Inside a robot arm the cable loom passes from link to link through openings in the housings. At five places it must be tied down beside the opening, so that the joint's motion does not drag on the connectors. One design should serve all five, which makes 7,500 a year.

- Fixing: two M3 threads, 20 mm apart, with cap heads of 5.5 mm.
- Tightest seat: the end face of a ring, 88 mm bore and 102 mm outside, with the threads on its 95 mm circle. A rubber seal runs on the ring's outside, and is slid on over the fitted bracket.
- The loom, 11 to 14 mm thick, runs through the opening, square to the seat, and is held by an ordinary cable tie.
- The tie must not slide off.
- Pull on the tie: 30 N, square to the loom.

The ring's face is only 7 mm wide, and that sets the foot: 6.2 mm wide and 26 mm long. From its middle a tongue, 10 mm wide, bends down into the opening. The loom is tied to the tongue's outer face.

The foot is straight and the ring is round, so the foot's outer corners reach out furthest. On a foot 28 mm long, with its outer edge 3.5 mm from the screws' line and corners of 1.5 mm, they would reach 51.5 mm from the ring's centre, 0.5 mm past its edge, and could cut the seal's lip as it slides over them. So the outer edge lies 3 mm from the screws' line, and the corners are rounded at 3 mm, the outer ones about the holes. They reach 47.5 + 3 = 50.5 mm, which is 0.5 mm inside the edge; the screws' play of 0.2 mm in their holes still leaves 0.3 mm.

It is laser-cut from 1.5 mm DC01, bent once and zinc plated. The bend starts 3.7 mm from the screws' line. That is outside the foot's edge at 3.2 mm, so no relief slits are needed, and the heads, 2.75 mm in radius, sit on flat metal. In the ring the tongue stands about 2.5 mm off the bore, which lets the tie pass behind.

Two round notches, 9 mm down, narrow the tongue to 6 mm and trap the tie. At 30 N the bend sees about 30 × 10 / 3.75 = 80 MPa, well below yield.

The part in build123d (millimetres):

```python
"""Cable bracket. The foot lies on z = 0; the tongue hangs down on the +x side, and the bundle is tied to its outer face."""

import math
from build123d import *

CLEARANCE = {3: 3.4, 4: 4.5, 5: 5.5, 6: 6.6, 8: 9, 10: 11, 12: 13.5}


def level(axis, height):
    """The sketch plane square to an axis."""
    return {"X": Plane.YZ.offset(height), "Y": Plane.XZ.offset(-height), "Z": Plane.XY.offset(height)}[axis[-1]]


def point(axis, height, uv=(0, 0)):
    return level(axis, height).from_local_coords((uv[0], uv[1], 0))


def sense(way):
    return -1 if way[0] == "-" else 1


def heading(way):
    return point(way, sense(way))


def seat(way, height, uv=(0, 0), turn=0):
    """A place on a face that looks that way. Its x is the sketch's u, turned toward v."""
    across = point(way, 0, (math.cos(math.radians(turn)), math.sin(math.radians(turn))))
    return Plane(origin=point(way, height, uv), x_dir=across, z_dir=heading(way)).location


def oblong(u0, u1, v0, v1, r=0):
    return [(u1 - r, v0 + r, r), (u1 - r, v1 - r, r), (u0 + r, v1 - r, r), (u0 + r, v0 + r, r)]


def tangents(chain):
    """For each circle of a chain: where the outline meets it, the middle of its arc, and where the outline leaves it."""
    normals = [math.atan2(b[1] - a[1], b[0] - a[0]) - math.acos((a[2] - b[2]) / math.dist(a[:2], b[:2])) for a, b in zip(chain, chain[1:] + chain[:1])]
    arcs = []
    for (u, v, r), before, after in zip(chain, normals[-1:] + normals, normals):
        turn = (after - before) % math.tau - (math.tau if r < 0 else 0)
        arcs.append([(u + r * math.cos(before + f * turn), v + r * math.sin(before + f * turn)) for f in (0, 0.5, 1)])
    return arcs


def outline(chain, axis="Z", height=0):
    """The face that a chain of circles encloses."""
    with BuildSketch(level(axis, height)) as sketch:
        if len(chain) == 1:
            with Locations(chain[0][:2]):
                Circle(chain[0][2])
        else:
            arcs = tangents(chain)
            with BuildLine():
                for circle, arc, following in zip(chain, arcs, arcs[1:] + arcs):
                    if circle[2]:
                        ThreePointArc(*arc)
                    Line(arc[2], following[0])
            make_face()
    return sketch.sketch.face()


def pad(chain, axis, start, end, mode=Mode.ADD):
    """Extrudes an outline between two heights along an axis."""
    return extrude(outline(chain, axis, start), end - start, dir=heading(axis[-1]), mode=mode)


def bosses(d, spots, axis, start, end, mode=Mode.ADD):
    add([Solid.make_cylinder(d / 2, abs(end - start), Plane(seat(axis[-1], min(start, end), uv))) for uv in spots], mode=mode)


BRACKET_SHEET, BRACKET_BEND, BRACKET_TONGUE = 1.5, 3.7, (10, 13)  # bend: from the screws; tongue: width, length
BRACKET_BAR, BRACKET_HOLES = oblong(-3, 3.2, -13, 13, 3), [(0, -10), (0, 10)]  # the outer corners are round about the holes, and stay inside the ring's edge
BRACKET_TIE = 9  # the notches for the tie, down the tongue

t, (width, length) = BRACKET_SHEET, BRACKET_TONGUE
with BuildPart() as bracket:
    pad(BRACKET_BAR, "Z", 0, t)
    pad([(3, 0, 0), (BRACKET_BEND, -t, -t), (BRACKET_BEND + t, -length, 0), (BRACKET_BEND + 2 * t, -length, 0), (BRACKET_BEND, -t, 2 * t), (3, t, 0)], "Y", -width / 2, width / 2)
    bosses(4, [(-width / 2, -BRACKET_TIE), (width / 2, -BRACKET_TIE)], "X", BRACKET_BEND, BRACKET_BEND + 3 * t, Mode.SUBTRACT)
    bosses(CLEARANCE[3], BRACKET_HOLES, "Z", 0, t, Mode.SUBTRACT)

result = bracket.part
```
